- Shields the gap under a balance's pan from air that moves along the chamber floor; a draught there disturbs a reading of 0.1 mg.
- Datum: pan axis, at the top of the steel floor plate on which the part stands.
- Pan: 91 mm across. Its skirt ends 10 mm above the floor and its rim is at 17 mm. Nothing may touch it, and weighing boats may overhang it.
- Three pegs, 3 mm thick and 2.5 mm high, stand on a radius of 58 mm, 120° apart, to keep the part central.
- The user lifts it off over the pan, without tools, to clean it.
- It should carry static charge away to the earthed floor plate.
- Spills, neutral detergent, 70% ethanol.
- One per balance, 3,000 a year.

Bare metal that stands on the floor plate is earthed without a wire, and stainless steel bears spills and ethanol. The ring is drawn from a laser-cut disc of 0.5 mm sheet, then pierced, trimmed and polished: one smooth piece without seams to clean.

The bore is 102 mm, so it passes over the 91 mm pan and leaves 5.5 mm all round. The top lies 13 mm above the floor. That is 3 mm higher than the lower edge of the pan's skirt, so air along the floor has no straight way under the pan. It is also 4 mm below the pan's rim, so an overhanging boat doesn't rest on it.

From a narrow flat land the wall slopes out to 122 mm at the foot, which the draw forms without an undercut. The foot drops around the three pegs with a few tenths of play. Even pushed to one side, the ring stays nearly 5 mm from the pan.

CAD program (CadQuery, mm):

```python
"""Draught ring. The pan axis is z; z = 0 lies 83 below the top of the floor plate, and the foot is drawn 0.1 above the plate."""

import math

import cadquery as cq

DECK = 82
FLOOR_T = 1
RING_T = 0.5
FLOOR_TOP = DECK + FLOOR_T
RING_LINE = [(51, 96), (53.5, 96), (61, FLOOR_TOP + 1.4), (61, FLOOR_TOP + 0.1)]


def sheet_section(line, thickness, radius):
    """The section of a sheet that lies to the right of the line, which is rounded by the radius."""
    start, top, low, end = line
    slope = math.atan2(top[1] - low[1], low[0] - top[0])

    # corners of the sheet's inner side
    inner_top = (top[0] - thickness * math.tan(slope / 2), top[1] - thickness)
    inner_low = (
        low[0] - thickness,
        low[1] - thickness * math.tan((math.pi / 2 - slope) / 2),
    )
    points = [
        start,
        top,
        low,
        end,
        (end[0] - thickness, end[1]),
        inner_low,
        inner_top,
        (start[0], start[1] - thickness),
        start,
    ]

    def corners(a, b):
        return cq.selectors.NearestToPointSelector(
            (*a, 0)
        ) + cq.selectors.NearestToPointSelector((*b, 0))

    return (
        cq.Sketch()
        .polygon(points)
        .vertices(corners(top, low))
        .fillet(radius)
        .reset()
        .vertices(corners(inner_top, inner_low))
        .fillet(radius - thickness)
        .reset()
    )


line = RING_LINE
thickness = RING_T

result = (
    cq.Workplane("XZ")
    .placeSketch(sheet_section(line, thickness, 2))
    .revolve(360, (0, 0, 0), (0, 1, 0))
)
```
